- Carries a mower's cutter motor and slides up and down with it by 40 mm.
- Datum: spindle axis, z = 0 at the motor's mounting face; −y is forward.
- Motor: 42 mm by 58 long, pilot 20 × 2 below its face; M3 holes on a 30 circle, four at 45°, two on x. Its lead leaves aft at the top.
- Rods, 6 mm, at (±58, −28); the one at x = −58 stands in slots and can shift 0.5 each way along x. Acetal bushes: 8.1 outside, 5 long, flange 11 × 1.
- Chassis opening: 52.7 mm, in a deck whose top is at z = 57. Round each rod a well, 13.6 wide, goes down to z = 36. The lid's ceiling over the cup is at z = 113; over each rod it rises in a tower, 13.6 wide, to z = 142.5.
- Lifting ramp: radius 23 to 26 round (0, −55.5); at the lowest setting it touches at z = 65.3.
- Blade guard below: bears on a ring out to radius 19, held by the screws at 45°; a rubber lip lies round it.
- Loads: 9 N weight; 40 N rearward at z = −28; upward pushes 69.5 mm ahead of the rods.
- Wet below, dry inside. 20,000 a year.

The cup must stay stiff between two rods, so it is glass-filled nylon, moulded in one piece with its arms. It swells in the damp by some 0.3%, or 0.35 mm from rod to rod; the bushes' play takes 0.2 of that, and the slots of the rod at x = −58 take the rest. The wall is about 2.5 mm and the floor 3.

A groove 1.15 deep in the floor takes a 1.5 mm O-ring, squeezed by 23%. It runs outside all six screw holes, so water that creeps up a screw stays out of the cup.

Each arm is a 2.8 mm web on two ribs 13.8 deep. It carries a sleeve with a bush pressed into each end, 66 mm over the flanges. An upward push at the front jams the slide only if friction passes 66 / (2 × 69.5) = 0.47. The rearward 40 N puts 40 × 130.5 / 66 = 79 N on the two lower bushes together.

A rounded nose, 4 mm wide, reaches forward over the ramp and only rests there, so the cutter can float upward. A notch at the top rear lets the lead out.

The model, in FreeCAD:

```python
"""Motor cup. Two arms, each a web on two ribs, carry the sleeves that slide on the rods.

The spindle is at x = y = 0, but z counts from the ground: the motor's mounting face is at z = 44.
KNOB_Y, CUTTER_Y and RODS count y from the mower's drive axle, 113 aft of the spindle.
"""

import math
import FreeCAD as App
import Part
from FreeCAD import Vector

KNOB_Y = -168.5
DRAFT = 0.6  # on the long cores and pins; screw holes, pilot bore and bush seats have none


def sides(*points):
    return [(s * x, y) for x, y in points for s in (1, -1)]


CUTTER_Y = -113
CUP_D = 52
CUP_Z = 41
CUP_TOP = 116
MOTOR_Z = 44
MOTOR_L = 58
MOTOR_PCD = 30
MOTOR_GROOVE = (35.8, 39.8, 1.15)
RODS = sides((58, -141))
ROD_D = 6
GUIDE_Z = (80.5, 146.5)
SLEEVE_D = 11.6
GUIDE_SEAT, GUIDE_BUSH = (8, 5.3), (6.3, 8.1, 5, 11, 1)  # bore, outside, length, flange and its thickness; pressed in, the bore is 6.2
RAMP_R = (23, 26)
NOSE_Z = 111.2
NOSE_R = 2


def tan(degrees):
    return math.tan(math.radians(degrees))


def polar(r, degrees):
    return r * math.cos(math.radians(degrees)), r * math.sin(math.radians(degrees))


def oblong(w, h, x, y, z, place):
    corners = [place.multVec(Vector(x + a * w / 2, y + b * h / 2, z)) for a, b in ((1, -1), (1, 1), (-1, 1), (-1, -1))]
    return Part.makePolygon(corners + corners[:1])


def drafted(w, h, x, y, z0, z1, draft=1.0, place=App.Placement()):
    """An oblong that narrows from z0 to z1 by the draft."""
    inset = abs(z1 - z0) * tan(draft)
    return Part.makeLoft([oblong(w, h, x, y, z0, place), oblong(w - 2 * inset, h - 2 * inset, x, y, z1, place)], True, True)


def pair(shape):
    """A shape on the left, and its twin on the right."""
    return [shape, shape.mirror(Vector(0, 0, 0), Vector(1, 0, 0))]


def rod(d, z0, z1, x=0.0, y=0.0, draft=0.0):
    """A round of diameter d at z0 that narrows toward z1 by the draft."""
    base, direction, h = Vector(x, y, z0), Vector(0, 0, math.copysign(1, z1 - z0)), abs(z1 - z0)
    if draft:
        return Part.makeCone(d / 2, d / 2 - h * tan(draft), h, base, direction)
    return Part.makeCylinder(d / 2, h, base, direction)


def holes(points, d, z0, z1, draft=0.0):
    return [rod(d, z0, z1, x, y, draft) for x, y in points]


def waisted(d, z0, z1, x=0.0, y=0.0, draft=DRAFT):
    """A bore of diameter d in its middle, where two pins meet."""
    return rod(d, (z0 + z1) / 2, z0, x, y, -draft).fuse(rod(d, (z0 + z1) / 2, z1, x, y, -draft))


def circle(pcd, count, start=0.0):
    return [polar(pcd / 2, start + k * 360 / count) for k in range(count)]


def on(at, points):
    return [(at[0] + x, at[1] + y) for x, y in points]


def rib(x0, x1, y0, y1, z0, z1, place):
    """A rib that thins from its root at z0."""
    return drafted(x1 - x0, y1 - y0, (x0 + x1) / 2, (y0 + y1) / 2, z0, z1, 0.5, place)


def chamfered(d, z0, z1, lead, x=0.0, y=0.0):
    """A bore with a lead-in at its mouth z0."""
    mouth = Part.makeCone(d / 2 + lead, d / 2, lead, Vector(x, y, z0), Vector(0, 0, math.copysign(1, z1 - z0)))
    return rod(d, z0, z1, x, y).fuse(mouth)


def lead_notch():
    return drafted(8, 10, 0, CUP_D / 2, MOTOR_Z + MOTOR_L, CUP_TOP + 1, -3)


def nose(y0, y1):
    """A bar along y with upright, slightly leaning sides and a rounded underside."""
    top, bottom, r, z = NOSE_R + 0.05, NOSE_R - 0.02, NOSE_R - 0.03, NOSE_Z - NOSE_R
    lean = math.degrees(math.atan2(top - bottom, CUP_TOP - z))
    centre = (bottom - r / tan((90 + lean) / 2), z + r)
    bend = on(centre, [polar(r, a) for a in (-lean, -(90 + lean) / 2, -90)])
    a, b, c, d = [Vector(u, y0, v) for u, v in [(top, CUP_TOP)] + bend]
    e, f, g, h = [Vector(-p.x, p.y, p.z) for p in (d, c, b, a)]
    edges = [
        Part.LineSegment(a, b),
        Part.Arc(b, c, d),
        Part.LineSegment(d, e),
        Part.Arc(e, f, g),
        Part.LineSegment(g, h),
        Part.LineSegment(h, a),
    ]
    return Part.Face(Part.Wire([edge.toShape() for edge in edges])).extrude(Vector(0, y1 - y0, 0))


GUIDES, SLEEVE_Z = on((0, -CUTTER_Y), RODS), (GUIDE_Z[0] + GUIDE_BUSH[4], GUIDE_Z[1] - GUIDE_BUSH[4])
ARM_ROOTS, ARM_Z, ARM_T = [(13, -21), (18.5, 16)], 102.2, 2.8  # where the two ribs of the left arm leave the cup
MOTOR_SCREWS, CUP_SCREWS = circle(MOTOR_PCD, 4, 45), circle(MOTOR_PCD, 2)

(x, y), (seat_d, seat_l), (low, high) = GUIDES[0], GUIDE_SEAT, SLEEVE_Z
ribs = []
for u, v in ARM_ROOTS:
    turn = App.Rotation(Vector(0, 0, 1), math.degrees(math.atan2(v - y, u - x)))
    place = App.Placement(Vector(x, y, 0), turn)
    ribs.append(rib(0, math.hypot(u - x, v - y), -ARM_T / 2, ARM_T / 2, CUP_TOP, ARM_Z, place))
corners = [Vector(u, v, CUP_TOP - ARM_T) for u, v in [(x, y)] + ARM_ROOTS]
web = Part.Face(Part.makePolygon(corners + corners[:1])).extrude(Vector(0, 0, ARM_T))
sleeves = [rod(SLEEVE_D, CUP_TOP, z, x, y, DRAFT) for z in SLEEVE_Z]
bores = [waisted(ROD_D + 1, low, high, x, y), chamfered(seat_d, low, low + seat_l, 0.3, x, y), chamfered(seat_d, high, high - seat_l, 0.3, x, y)]

cup = rod(CUP_D, CUP_TOP, CUP_Z, draft=DRAFT)
cup = cup.multiFuse([twin for shape in (*ribs, web, *sleeves) for twin in pair(shape)]).removeSplitter()
cup = cup.fuse(nose(KNOB_Y - CUTTER_Y + RAMP_R[0] - 2, -20)).removeSplitter()  # it rests on the ramp, and can float up from it
for tool in (rod(CUP_D - 5, CUP_TOP, MOTOR_Z, draft=DRAFT), lead_notch(), rod(20.1, CUP_Z, MOTOR_Z)):
    cup = cup.cut(tool)
inside, outside, depth = MOTOR_GROOVE
cup = cup.cut(rod(outside, MOTOR_Z - depth, MOTOR_Z).cut(rod(inside, MOTOR_Z - depth, MOTOR_Z)))
for tool in [twin for bore in bores for twin in pair(bore)] + holes(MOTOR_SCREWS + CUP_SCREWS, 3.3, CUP_Z, MOTOR_Z):
    cup = cup.cut(tool)

result = cup.removeSplitter()
Part.show(result)
```
